When an axis of the water cannon reaches the end of its travel, a gear wheel must stop against a steel ring without a hard knock. I need the piece between them.

Datum: the ring's underside, z = 0; angles run from the wheel's keyway. The wheel's hub is 79 across below z = 0. Above it stand eight dogs, 7.1 high, from 70 to 79 across, at 19-33, 65-75, 107-117, 149-159, 201-211, 243-253, 285-295 and 327-337 degrees. The ring is 7.5 thick with a 70.3 bore. Its notches reach 82 across and leave 13 degrees free on both sides of every dog. Below the ring, the space round the hub is 7 high and open to 88 across.

A stalled motor presses with 140 N m in either direction; an arrival brings about 3 J. It sits in grease. Two go into each cannon, 2,000 a year. It should go on as one piece.

The gaps beside the dogs call for rubber-like blocks, as in a jaw coupling. Sixteen loose blocks would be slow to fit, so one hoop joins them.

I choose TPU of 98 Shore A, injection moulded. Eight lobes work in each direction. At 140 N m they share 140 / 0.0378 = 3.7 kN, or 463 N each on about 24 mm² between the rounded corners: 19 MPa. I expect them to give about 3 degrees, to be tested.

Each lobe fills its 13 degrees less 0.15 at each side. It is 7.1 high, level with the dogs and 0.4 below the ring's top, so it never carries the clamping load. It reaches 81.4 across, just inside the notch. Its sides taper by 1 degree to leave the mould, and its corners have 1 mm radii.

The hoop is 3 high and lies below the ring. Its 78.8 bore stretches over the 79 hub by only 0.2. Moulded TPU can vary by that much or more on this size, so some cushions will sit loose. A smear of grease on the hub must hold the cushion on the wheel during assembly.

The model, in CadQuery:

```python
"""Stop cushion. Polyurethane of 98 Shore A, like a jaw coupling's spider. At a stop it gives about 3 degrees, in which the motor runs down."""

import math

import cadquery as cq

RING_BORE = 70.3
STOP_FILLET = 1
DOGS = [(19, 33), *[(a, a + 10) for a in (65, 107, 149, 201, 243, 285, 327)]]  # angles from the keyway; unequal, so that a stop ring fits one way only
DOG_H, DOG_PLAY = 7.1, 0.15
LOBE_ANGLE, LOBE_D, LOBE_DRAFT = 13, 81.4, 1  # the stop cushion has a lobe on either side of each dog
HOOP_BORE, HOOP_D, HOOP_H = 78.8, 83, 3  # joins the lobes, and is stretched over the wheel's hub


def polar(r, a):
    return r * math.cos(math.radians(a)), r * math.sin(math.radians(a))


def sector(r0, r1, a0, a1):
    return (
        cq.Sketch()
        .segment(polar(r0, a0), polar(r1, a0))
        .arc((0, 0), r1, a0, a1 - a0)
        .segment(polar(r1, a1), polar(r0, a1))
        .arc((0, 0), r0, a1, a0 - a1)
        .assemble()
    )


lobe = (
    cq.Workplane("XY")
    .placeSketch(sector(RING_BORE / 2, LOBE_D / 2, DOG_PLAY, LOBE_ANGLE - DOG_PLAY).vertices().fillet(STOP_FILLET))
    .extrude(DOG_H, taper=LOBE_DRAFT)
)

cushion = cq.Workplane("XY").circle(HOOP_D / 2).circle(HOOP_BORE / 2).extrude(-HOOP_H)
for a, b in DOGS:
    for start in (a - LOBE_ANGLE, b):
        cushion = cushion.union(lobe.rotate((0, 0, 0), (0, 0, 1), start))

result = cushion
```
